A small servo motor in a robot's forearm tilts the wrist through a spur pair. You have the driving gear.

Its mate has 42 teeth of module 0.8, 20°, with a profile shift of -0.3, on an axis 22 mm away. Counting from the end of the motor shaft, the mate's teeth lie from 1 to 11 mm outward, in a room 27 mm across and 17.5 deep. The shaft is made to order: 14 mm outside, with a plain 8 mm bore 14.5 deep. It may be drilled crosswise.

Torque reaches 1.9 N m at peak and reverses constantly, at up to 5,140 rpm. The pair's backlash is 0.04 mm. The joint to the shaft must not depend on friction or adhesive alone, since the wrist hangs on it. Yearly need: 400.

22 mm of centres leave 13 teeth. So few would be undercut, so they are shifted by +0.3, more than the 0.24 that 13 teeth need. It balances the mate's -0.3 and keeps the centres standard.

The root diameter is then 0.8 x (13 + 0.6 - 2.5) = 8.9 mm. Bored for an 8 mm shaft, the gear would have less than half a millimetre of wall. So the fit is reversed: the gear has a solid shank, 7.98 in diameter and 14 long, that goes into the motor's bore with retaining compound. A 3 mm cross hole, 5 mm below the teeth, takes a spring pin through shaft and shank. At 1.9 N m each side of the pin bears 1,900 / 8 = 240 N.

The teeth are 10 long and cover 9 mm of the mate.

16MnCr5 is turned, cross-drilled, hobbed and carburised, and shank and flanks are ground so that the teeth run true.

CAD program (build123d, mm):

```python
"""J5 pinion."""

import math
from typing import NamedTuple
from build123d import *

X, Y, Z = Vector(1, 0, 0), Vector(0, 1, 0), Vector(0, 0, 1)


def seat(at, way, turn=0):
    """The plane at a point whose z looks along way, turned about it by turn."""
    plane = Plane(origin=at, x_dir=Y if abs(way.X) > 0.5 else X, z_dir=way)
    return Plane(plane.location * Rot(0, 0, turn))


def polar(radius, angle, centre=(0, 0)):
    return centre[0] + radius * math.cos(math.radians(angle)), centre[1] + radius * math.sin(math.radians(angle))


class Servo(NamedTuple):
    frame: float
    stator: float
    brake: float
    cap: float
    pilot: float
    pcd: float
    screw: float
    flange: float
    shaft: float
    shoulder: float
    tip: float
    end_screw: float
    socket: float
    plug: float


class Ring(NamedTuple):
    bore: float
    outside: float
    width: float


class Teeth(NamedTuple):
    module: float
    count: int
    start: float
    end: float
    shift: float = 0


LEAD_IN = 0.5
BACKLASH = 0.04
COARSE_BACKLASH = 0.12  # for gears of module 2 and up, so not for this one
SLIM = Servo(60, 76, 28, 20, 50, 70, 5, 8, 8, 19, 19, 0, 61, 12)  # its shaft ends at the shoulder, and is bored for a pinion's shank
SHANK, SHANK_PIN = Ring(0, SLIM.shaft - 0.02, 14), Ring(1.8, 3, 14)
SHANK_PIN_AT = seat((-SHANK_PIN.width / 2, 0, -5), X)
CENTRE_GEAR = Teeth(2, 88, 8, 26)
J5_PINION = Teeth(0.8, 13, 0, 10, 0.3)


def outline(corners):
    """A sketch through corners (u, v) or (u, v, radius)."""
    points = [c[:2] for c in corners]
    clockwise = sum(a[0] * b[1] - a[1] * b[0] for a, b in zip(points, points[1:] + points[:1])) < 0
    with BuildSketch() as sketch:
        Polygon(*(points[::-1] if clockwise else points), align=None)
        for u, v, *radius in corners:
            if any(radius):
                fillet(sketch.vertices().sort_by_distance((u, v, 0))[0], radius[0])
    return sketch.sketch


def spun(corners, plane=Plane.XY, mode=Mode.ADD):
    """A revolve of corners (r, z) about the plane's z."""
    revolve(plane * (Plane.XZ * outline(corners)), Axis(plane.origin, plane.z_dir), mode=mode)


def contour(steps, inside=False):
    """The (r, z) line along steps (d, from, to), with a lead-in on every edge that stands out."""
    line, way = [], 1 if inside else -1
    for k, (d, start, end) in enumerate(steps):
        broken = [not 0 <= n < len(steps) or way * (steps[n][0] - d) > 4 * LEAD_IN for n in (k - 1, k + 1)]
        line += [(d / 2 + way * LEAD_IN, start), (d / 2, start + LEAD_IN)] if broken[0] else [(d / 2, start)]
        line += [(d / 2, end - LEAD_IN), (d / 2 + way * LEAD_IN, end)] if broken[1] else [(d / 2, end)]
    return line


def turned(outside, bore=(), plane=Plane.XY):
    """A stepped round; a bore that starts above its foot is blind."""
    foot, top = outside[0][1], outside[-1][2]
    inner = contour(bore, True) if bore else [(0, foot), (0, top)]
    if bore and bore[0][1] > foot:
        inner = [(0, foot), (0, bore[0][1]), (bore[0][0] / 2, bore[0][1])] + inner[2:]
    spun(contour(outside) + inner[::-1], plane)


def rods(steps, plane=Plane.XY, spots=((0, 0),), mode=Mode.ADD):
    """Plain cylinders (d, from, to) at each spot of the plane."""
    for d, start, end in steps:
        add([plane * Pos(*spot, start) * Solid.make_cylinder(d / 2, end - start) for spot in spots], mode=mode)


def holes(steps, plane=Plane.XY, spots=((0, 0),)):
    rods(steps, plane, spots, Mode.SUBTRACT)


def tip_d(teeth):
    return teeth.module * (teeth.count + 2 + 2 * teeth.shift)


def backlash(module):
    return COARSE_BACKLASH if module >= CENTRE_GEAR.module else BACKLASH


def tooth_gap(module, count, shift=0):
    """(radius, half angle) at three points up a gap's flank: a 20 degree involute with half of the pair's backlash."""
    pitch_r = module * count / 2
    base_r = pitch_r * math.cos(math.radians(20))
    involute = lambda r: math.tan(math.acos(base_r / r)) - math.acos(base_r / r)
    half = (math.pi * module - 4 * shift * module * math.tan(math.radians(20)) + backlash(module)) / 4 / pitch_r - involute(pitch_r)
    middle = pitch_r + shift * module
    return [(r, math.degrees(half + involute(r))) for r in (max(base_r, middle - 1.25 * module), middle, middle + 1.25 * module)]


def gap_face(teeth):
    """The gap between two spur teeth, on +x."""
    flank, root_r = tooth_gap(teeth.module, teeth.count, teeth.shift), teeth.module * (teeth.count / 2 + teeth.shift - 1.25)
    left, right = ([polar(r, way * angle) for r, angle in flank] for way in (1, -1))
    floor = [polar(root_r, way * flank[0][1]) for way in (1, -1)] if root_r < flank[0][0] - 0.01 else []
    with BuildSketch(mode=Mode.PRIVATE) as gap:
        with BuildLine():
            ThreePointArc(*left)
            ThreePointArc(*right)
            Line(left[2], right[2])
            Polyline(left[0], *floor, right[0])
        make_face()
    return gap.sketch.face()


def gap_faces(teeth, z):
    gap = Pos(0, 0, z) * gap_face(teeth)
    return [gap.rotate(Axis.Z, (k + 0.5) * 360 / teeth.count) for k in range(teeth.count)]


def toothed(teeth):
    """Cuts spur teeth; one stands on +x."""
    extrude(gap_faces(teeth, teeth.start), teeth.end - teeth.start, dir=Z, mode=Mode.SUBTRACT)


def shank_shape(teeth):
    return [(SHANK.outside, -SHANK.width, 0), (tip_d(teeth), 0, teeth.end)], []


teeth = J5_PINION

with BuildPart() as pinion:
    turned(*shank_shape(teeth))
    toothed(teeth)
    holes([(SHANK_PIN.outside, 0, SHANK_PIN.width)], SHANK_PIN_AT)

result = pinion.part
```
